- Keeps the sharp solder tails under a toy's circuit board away from the foil of its battery.
- Datum: midway between two posts that stand 22.8 mm apart along x, at the level of the ledges they stand on; y points to the rear.
- Posts: 3.2 mm across. The board rests on them, 3.8 mm above the ledges.
- Ledges: from 8.7 to 13.9 mm either side of the middle, and from y = -10.6 to 2.6. Between and behind them the battery lies open, 0.9 mm below.
- Solder tails: at y = 8 to 9 near the middle, reaching 1 mm below the board. The board's rear edge is at y = 11.
- Dry, warm from the battery; no load but shaking and falls.
- One in each toy, 200,000 a year, dropped in by hand before the board.

The solder tails must not pierce the barrier when the toy falls. PET film of 0.125 mm insulates, resists puncture and is stiff enough to lie flat without a frame. Die cutting gives the outline and both holes in one stroke.

The sheet is 29 mm wide, so it bridges the open middle and lies on both ledges. It runs from y = -11.5 to 11.5: the front part rests on the ledges, and the rear part reaches out under the solder tails and 0.5 mm past the board's edge.

Two 3.4 mm holes drop over the posts with 0.1 mm of clearance all round. Once the board is on, the sheet can't leave the posts, so it needs no adhesive. The corners are rounded to 2 mm so that they don't catch during assembly. The outline is symmetrical from left to right, so either face can lie up. The sheet also drops over the posts back to front, so it reaches equally far to both sides of them. A shorter one, with its front edge at y = -3.5, would lie on the ledges as well, but back to front it would end at y = 3.5, 4.5 mm short of the solder tails, and leave them bare above the foil. At 23 mm long, the sheet covers the tails either way round.

The model, in CadQuery:

```python
"""Insulating sheet. The origin lies 1 mm ahead of the midpoint between the two posts, at the level of the ledges."""

import cadquery as cq

GAP = 0.15  # the holes' radius over half of BOSS_D; it leaves 0.1 round the posts, which are 3.2 across
BOSS_D = 3.1
BOARD_R = 2
BOARD_SCREWS = [(-11.4, -17), (11.4, 1)]
BOARD_PEGS = [(11.4, -17), (-11.4, 1)]
SHEET_X, SHEET_FRONT, SHEET_REAR, SHEET_T = 14.5, -10.5, 12.5, 0.125  # front and rear lie 11.5 from the posts, so that it works back to front too

sheet = (
    cq.Workplane("XY")
    .center(0, (SHEET_FRONT + SHEET_REAR) / 2)
    .rect(2 * SHEET_X, SHEET_REAR - SHEET_FRONT)
    .extrude(SHEET_T)
    .edges("|Z")
    .fillet(BOARD_R)
)
holes = (
    cq.Workplane("XY")
    .pushPoints([BOARD_SCREWS[1], BOARD_PEGS[1]])
    .circle(BOSS_D / 2 + GAP)
    .extrude(SHEET_T)
)

result = sheet.cut(holes)
```
